The underside of a sealed, folded aluminium camera housing has an opening that needs closing for good. The skin at its short edges is 2 mm thick. Its long edges lie at the housing's open front and rear mouths, where your part ends flush with a 5 mm thick frame just inside it and is welded to that.

From the housing's centre, with x along it and y across, the opening runs from x −150 to 150 and from y −111 to 109. Four M8 mounting bolts pass at x ±50, y ±50, set in sealant and with a bonded seal under each nut inside. A supply socket with a 20 mm thread sits at (108, 60), and a breather with a 12 mm thread at (−110, 60). Both seal against the outer face with flat washers. A separate stiff channel inside runs across the housing and carries the bolts' shock load to the two frames, so your part has to seal rather than carry.

Expect rain and dust from below, IP54. We build 100 housings a year, with one of these in each.

As the channel takes the load, this can be a flat sheet. I use 2 mm 5052, the same thickness as the skin, so that both melt evenly in the sealing weld at the short edges. At the long edges the frame is thicker and melts later, so the welder keeps the arc mainly on the frame. It is laser-cut, with no bends.

It measures 299.8 × 220 mm. The 0.1 mm left at each short edge lets it drop in between the skin's edges and is still narrow enough to weld shut. The long edges need no gap, as they meet no skin and are welded to the frames.

The bolt holes are 9 mm. The socket and breather holes are 20.3 and 12.3 mm, just wide enough for their threads, so the flat washers have metal under them all round. I add no ribs or beads: the washers need flat faces outside, and the channel needs one inside.

CAD program (FreeCAD, mm):

```python
"""Floor. x and y are measured from the housing's centre; z = 0 is the outer face, and z points up into the housing."""

import FreeCAD as App
import Part
from FreeCAD import Vector

CLEAR = {2.5: 2.7, 3: 3.4, 4: 4.5, 5: 5.5, 6: 6.6, 8: 9, 12: 13}  # clearance holes
DEPTH = 232
SHEET = 2
REAR_T = 3
FRONT_T = 5
GASKET_GAP = 2
WELD_GAP = 0.1
FLOOR_L = 300  # between the shell's returns
REAR_Y, FRONT_Y = -DEPTH / 2, DEPTH / 2
SHELL_Y0, SHELL_Y1 = REAR_Y + REAR_T + GASKET_GAP, FRONT_Y - FRONT_T - GASKET_GAP
POWER_AT = (108, 60)
POWER_HOLE = 20
BREATHER_AT = (-110, 60)
BREATHER_HOLE = 12
PANEL_PLAY = 0.3
ISOLATOR_PITCH = 100  # four M8 on a square


def corners(width, height):
    return [(i * width / 2, k * height / 2) for k in (-1, 1) for i in (-1, 1)]


ISOLATORS = corners(ISOLATOR_PITCH, ISOLATOR_PITCH)

floor = Part.makeBox(
    FLOOR_L - 2 * WELD_GAP,
    SHELL_Y1 - SHELL_Y0,
    SHEET,
    Vector(-FLOOR_L / 2 + WELD_GAP, SHELL_Y0, 0),
)
for points, diameter in ((ISOLATORS, CLEAR[8]), ([POWER_AT], POWER_HOLE + PANEL_PLAY), ([BREATHER_AT], BREATHER_HOLE + PANEL_PLAY)):
    for x, y in points:
        floor = floor.cut(Part.makeCylinder(diameter / 2, SHEET + 2, Vector(x, y, -1)))

result = floor
Part.show(result)
```
